Behind slots in a robot's left hip sits a 3 in loudspeaker. Design what holds it there and keeps its sound from leaking back into the body. Fifty a year.

Datum: the point on the shell's outside that lies 49 degrees left of straight ahead, 628 mm above the floor, and the plane that touches the shell there.
- Shell: ABS, 2.8 mm thick, curved sideways with a radius of some 170 mm. It takes no screws, since its outside shows.
- Slots: thirteen, 4 mm wide, all within 38 mm of the datum sideways and up or down.
- Loudspeaker: 0.21 kg, square frame 78 mm wide and 1.5 mm thick, cone basket 73 mm across going 34 mm back, four holes on a 63 mm square. It must be replaceable from inside the body.

The duct is a short square box, open towards the slots and bonded by its rim to the shell's inside. That rim is trimmed to the shell's curve, which printing in PA12 gives free; black nylon also stays unseen through the slots.

Inside, it is 76 mm square, so every slot opens into it. Its walls are 4 mm thick, which gives the glue a useful edge.

The floor lies 22 mm under the shell's outside and is 3 mm thick, with a 70 mm hole for the sound. The loudspeaker screws on from behind, where it can be changed without touching the glue.

A 3 mm floor is too thin for tapping screws, so a post 7 mm across and 10 mm high stands at each hole. The shell curves in by about 3 mm there, and the posts still end some 6 mm short of it.

The model, in CadQuery:

```python
"""Left speaker duct, where it stands in the robot: the origin is on the floor under the robot's middle, x runs to its left, y to its back and z up."""

import math
import cadquery as cq

BOND = 0.1  # glue line between the duct's rim and the shell
SHELL_DRAFT = 3  # formed shells, at their seams
LOWER_ROWS = [(295, 253, 250, 2.6), (426, 243, 239, 2.55), (542, 231, 226, 2.45), (657, 215, 208, 2.3), (766, 199, 190, 2.15), (915, 177, 165, 2.1)]
LOWER_WALL = 2.8


def sin(degrees):
    return math.sin(math.radians(degrees))


def cos(degrees):
    return math.cos(math.radians(degrees))


def steps(start, end, count):
    return [start + (end - start) * k / count for k in range(count + 1)]


def blend(rows, at):
    """The other columns of rows where the first is at, on curves that don't overshoot."""
    k = min(max(sum(row[0] <= at for row in rows) - 1, 0), len(rows) - 2)
    rates = [[(v - u) / (b[0] - a[0]) for u, v in zip(a, b)] for a, b in zip(rows, rows[1:])]
    slopes = [rates[0], *([2 * p * q / (p + q) if p * q > 0 else 0 for p, q in zip(a, b)] for a, b in zip(rates, rates[1:])), rates[-1]]
    h = rows[k + 1][0] - rows[k][0]
    t = (at - rows[k][0]) / h
    return [(1 + 2 * t) * (1 - t) ** 2 * a + t * (1 - t) ** 2 * h * p + t * t * (3 - 2 * t) * b + t * t * (t - 1) * h * q
            for a, b, p, q in zip(rows[k], rows[k + 1], slopes[k], slopes[k + 1])][1:]


def oval(turn, full):
    """A point of the unit outline of that fullness."""
    reach = (abs(cos(turn)) ** full + abs(sin(turn)) ** full) ** (-1 / full)
    return reach * cos(turn), reach * sin(turn)


def drafted(half, y, fade):
    """The half width of a shell that leaves its tool along y: it has draft at the seam, until its own curve gives enough."""
    return half - sin(SHELL_DRAFT) * fade * math.tanh(abs(y) / fade)


def outward(skin, turn, level):
    """The normal of a skin, which is a function of the turn round it and the level along it."""
    return (skin(turn + 0.1, level) - skin(turn - 0.1, level)).cross(skin(turn, level + 0.01) - skin(turn, level - 0.01)).normalized()


def seat(skin, turn, level, depth=0):
    """The plane that touches a skin there, or lies that deep under it; x is level, z points out."""
    normal = outward(skin, turn, level)
    return cq.Plane(skin(turn, level) - normal * depth, cq.Vector(0, 0, 1).cross(normal), normal)


def hull(skin, levels, depth=0, count=48):
    """The solid inside a skin, or inside the surface that lies that deep under it."""
    rings = [[skin(turn, level) - outward(skin, turn, level) * depth for turn in steps(0, 360, count)[:-1]] for level in levels]
    for ring in (rings[0], rings[-1]):  # the two ends are flat
        middle = sum(ring, cq.Vector()) * (1 / count)
        normal = sum(((a - middle).cross(b - middle) for a, b in zip(ring, ring[1:] + ring[:1])), cq.Vector()).normalized()
        ring[:] = [p - normal * (p - middle).dot(normal) for p in ring]
    return cq.Solid.makeLoft([
        cq.Wire.assembleEdges([cq.Edge.makeSpline(ring, periodic=True, parameters=list(range(count + 1)))])
        for ring in rings
    ])


def slab(width, height, radius, z0, z1, on):
    """A prism with round corners along the z of a plane."""
    outline = cq.Sketch().rect(width, height).vertices().fillet(radius)
    return cq.Workplane(on).workplane(offset=z0).placeSketch(outline).extrude(z1 - z0)


def lower_skin(turn, z):
    half, deep, full = blend(LOWER_ROWS, z)
    x, y = oval(turn, full)
    return cq.Vector(drafted(half, deep * y, 30) * x, deep * y, z)


def lower_body(depth=0):
    return hull(lower_skin, steps(298, 912, 8), depth)


PILOT = 2.2  # for thread-forming screws
AHEAD = 270

HIP_TURN = 49
SPEAKER_Z = 628
SPEAKER, SPEAKER_CUT, SPEAKER_HOLES, SPEAKER_SET = 78, 73, 63, 22


def speaker_duct():
    """Carries the left loudspeaker behind its slots."""
    place = seat(lower_skin, AHEAD + HIP_TURN, SPEAKER_Z, SPEAKER_SET)
    holes = cq.Workplane(place).rarray(SPEAKER_HOLES, SPEAKER_HOLES, 2, 2)
    return (
        slab(SPEAKER + 6, SPEAKER + 6, 12, 0, 30, place)
        .cut(slab(SPEAKER - 2, SPEAKER - 2, 8, 3, 30, place))
        .cut(cq.Workplane(place).circle((SPEAKER_CUT - 3) / 2).extrude(3))
        .union(holes.circle(7 / 2).extrude(10, combine=False))
        .intersect(cq.Workplane(obj=lower_body(LOWER_WALL + BOND)))
        .cut(holes.circle(PILOT / 2).extrude(10, combine=False))
    )


result = speaker_duct()
```
